A tray with pump and batteries hangs under a welded rack of 6061 tube, and has to come off for service. Design the threaded point that receives one of its four screws.

The rack tube here is 22 mm outside with a 2 mm wall, and runs level. The tray's top face must sit 12 mm below the tube's axis, flat and clear of the round tube. The tray is 2 mm thick, and an M4 x 8 screw comes up through it from below.

Each point carries up to 40 N in a 3 g landing, plus engine vibration. The rack is coated as a whole once it is finished. The inside of the tube cannot be reached, as its ends are welded shut against other tubes. At four to an aircraft, we use 240 a year.

A 2 mm wall holds fewer than three turns of an M4 thread, and no nut can be placed inside the tube. So the thread gets a piece of its own: a slug of 6061 bar, 9 mm across and 8 mm long, let into the tube's underside and welded there. The rack is the same alloy, so it welds readily.

The slug's lower face is 12 mm below the axis, 1 mm proud of the tube. The tray therefore bears on a flat face and not on the curve. The other 7 mm goes into the tube.

The M4 thread runs right through. The screw passes 2 mm of tray and engages 6 mm, one and a half diameters, which is ample for 40 N. Round the thread 2.5 mm of metal remains for the weld.

The bar is first sawn and given a 2 mm hole right through. Without it the last slug would seal the tube, and hot air would blow through the weld. The weld bead stands higher than the 1 mm step, so it is milled flush with the slug's lower face. Only then is the slug drilled 3.3 mm and tapped, so heat cannot pull the thread out of shape or position. After coating, the tap is run through again, as paint in the thread would stop the screw.

The part in CadQuery (millimetres):

```python
"""Tray boss. z = 0 is its lower face, 12 mm below the tube's axis; Z points up into the tube."""

import cadquery as cq

TRAY_BOSS = (9, 8)
TAP = 4

d, length = TRAY_BOSS

result = cq.Workplane("XY").circle(d / 2).circle(TAP / 2).extrude(length)
```
